This piece closes the bottom of an immersion pump and guides coolant into its priming screw. Datum: rim of the inlet chamber, on the shaft axis, z up.

- Inlet chamber: 88 mm outside, 0.8 mm wall, rim at z 0.
- Priming screw: 48 mm across, z 26 to 33, 3,500 rpm.
- Strainer: a disc under the mouth with holes inside a 57 mm circle. Its two 8 mm wide catches, on the x axis, spring outward and are widest at z 9, 30.5 mm out.
- Straps: two, 25 mm wide, inner faces at y ±44.1. Their hooks reach 11 mm inward beneath the bell and push up with 2.7 kN each; 5 mm pegs stand at y ±38.6.

The strainer must come off while the straps stay tight. The wet end passes a 101 mm opening. Coolant with fines, 5 to 60 °C; 8,000 a year.

One cup can close the chamber, house the screw and hold the strainer, so I draw it in steps from 0.8 mm stainless 304.

The throat is 50.4 mm inside, which leaves 1.2 mm round the screw. It runs up to z 35 and so covers the blades over their full height. Below it the bell widens at 45° to a 60.4 mm mouth, so none of the strainer's holes is covered.

The chamber's rim stands on the bell's floor directly above the hooks. The straps' force therefore squeezes the sheet and hardly bends it. A 7 mm skirt, 88.6 mm inside, centres the bell on the chamber and is cut away 26 mm wide for each strap. Holes of 5.5 mm take the pegs.

Two windows in the mouth's wall, 8.6 mm wide, take the catches. Their lower edges are at z 7.5, below the catches' widest point, so the sloping springs pull the strainer up against the floor.

CAD program (build123d, mm):

```python
"""Inlet bell. Caps the inlet chamber, whose whole rim stands on its floor."""

from build123d import *

STACK_R = 44
SHEET = 0.8
BELL_R, BELL_SKIRT = STACK_R + 0.3, 7
THROAT_R, THROAT_H, MOUTH_R, MOUTH_H = 26, 35, 31, 15
CATCH_W = 8
CATCH_WINDOW = (CATCH_W + 0.6, 7.5, 12.5)
STRAP_W, STRAP_Y = 25, STACK_R + 0.1
STRAP_HOOK = 11
PEG_HOLE = 5.5
ON = (Align.CENTER, Align.CENTER, Align.MIN)


def outline(points):
    """A face through corners (u, v) or (u, v, radius)."""
    with BuildSketch() as face:
        Polygon(*[p[:2] for p in points], align=None)
        for u, v, radius in [p for p in points if len(p) == 3]:
            fillet(face.vertices().sort_by_distance((u, v, 0))[0], radius)
    return face.sketch


def revolved(points):
    with BuildPart() as body:
        with BuildSketch(Plane.XZ):
            add(outline(points))
        revolve(axis=Axis.Z)
    return body.part


def sheet_section(line, t):
    """The corners of sheet that lies left of a line of (u, v, inside bend radius)."""
    ways = [(Vector(b[:2]) - Vector(a[:2])).normalized() for a, b in zip(line, line[1:])]
    near, far = [], []
    for (u, v, *bend), a, b in zip(line, ways[:1] + ways, ways + ways[-1:]):
        mitre, left = (a + b) * t / (1 + a.dot(b)), a.cross(b).Z > 0
        near.append((u, v, *[r + t * left for r in bend]))
        far.append((u - mitre.Y, v + mitre.X, *[r + t * (not left) for r in bend]))
    return near + far[::-1]


BELL_LINE = [(THROAT_R, THROAT_H), (THROAT_R, MOUTH_H + MOUTH_R - THROAT_R, 3), (MOUTH_R, MOUTH_H, 3), (MOUTH_R, 0, SHEET), (BELL_R, 0, 0.3), (BELL_R, BELL_SKIRT)][::-1]
PEG_HOLES = [(0, s * (STRAP_Y - STRAP_HOOK / 2)) for s in (1, -1)]

wide, low, high = CATCH_WINDOW
with BuildPart() as bell:
    add(revolved(sheet_section(BELL_LINE, SHEET)))
    with BuildSketch(Plane.XY.offset(-SHEET)):  # the straps pass through the skirt
        Rectangle(STRAP_W + 1, 2 * BELL_R + 4)
        Circle(STACK_R - 0.05, mode=Mode.SUBTRACT)
    extrude(amount=BELL_SKIRT + SHEET, mode=Mode.SUBTRACT)
    with Locations(*PEG_HOLES):
        Hole(PEG_HOLE / 2)
    with Locations((0, 0, low)):
        Box(2 * MOUTH_R + 2, wide, high - low, align=ON, mode=Mode.SUBTRACT)

result = bell.part
```
